Heights here are from the outer face of a copper pole, which rests on a heat sink. The part closes a capsule between this pole and a fixed rim, gas-tight for 20 years, and carries the 1 A control return.

The pole has a 23 mm boss rising from a 26.4 mm ledge at 1.5 mm. The fixed rim is 0.5 mm thick, 41.8 mm across and flat from about 19.3 mm radius outwards, with its underside at 1.0 mm. Further in it rises to a 32 mm bore whose lower edge is at 1.4 mm; this bore is to centre the pole.

The pole may settle by 0.1 mm under the clamp and moves about 0.01 mm with each heating. At most 200 N may reach the rim. The part must clear the sink and a wire at 3 mm. Yearly need: 20,000.

The two joints lie at different heights, so the plate needs a step anyway, and the step can do the centring. It rises 1 mm at 60°. Where it passes the edge of the 32 mm bore, about 0.09 mm of play is left all round.

Between the ledge and the flat rim, 6 mm of plate is free to bend. Annealed copper yields at about 60 MPa. At 0.5 mm thickness the force is therefore roughly 2 × (60 × 0.5² / 4) / 6 × 102 mm of circumference, about 130 N.

The outer edge matches the rim's 41.8 mm and 0.5 mm, so an arc can fuse two equal edges. Its underside stays 0.5 mm off the sink. The 23.1 mm hole leaves a 0.05 mm braze gap round the boss. The part is blanked, formed and pierced from oxygen-free copper strip, with inside bend radii of one thickness.

CAD program (OpenSCAD, mm):

```openscad
// Lid flange. z = 0 is the underside of its outer edge, 0.5 mm above the pole's outer face.

$fn = 180;

BOSS_D = 23;
LID_T = 0.5;
LID_RISE = 1;
LID_STEP_R = 16;
LID_SLOPE = 60;
FLANGE_D = 41.8;
BRAZE_GAP = 0.05;

BEND_R = 1.5 * LID_T;  // at the middle line, one thickness inside
BEND_STEPS = 16;

function arc(centre, r, from, to) =
    [for (i = [0 : BEND_STEPS])
        let (a = from + (to - from) * i / BEND_STEPS)
        centre + r * [cos(a), sin(a)]];

function reversed(points) = [for (i = [len(points) - 1 : -1 : 0]) points[i]];

// Line of the formed strip, at a height d above its middle line
function lid_line(inner, outer, d) =
    let (
        low = LID_T / 2,
        high = LID_T / 2 + LID_RISE,
        run = LID_RISE / tan(LID_SLOPE),
        setback = BEND_R * tan(LID_SLOPE / 2)
    )
    concat(
        [[inner, high + d]],
        arc([LID_STEP_R - run - setback, high - BEND_R], BEND_R + d, 90, 90 - LID_SLOPE),
        arc([LID_STEP_R + setback, low + BEND_R], BEND_R - d, 270 - LID_SLOPE, 270),
        [[outer, low + d]]
    );

module lid_section(inner = BOSS_D / 2 + BRAZE_GAP, outer = FLANGE_D / 2) {
    polygon(concat(
        lid_line(inner, outer, -LID_T / 2),
        reversed(lid_line(inner, outer, LID_T / 2))
    ));
}

module lid() {
    rotate_extrude()
        lid_section();
}

lid();
```
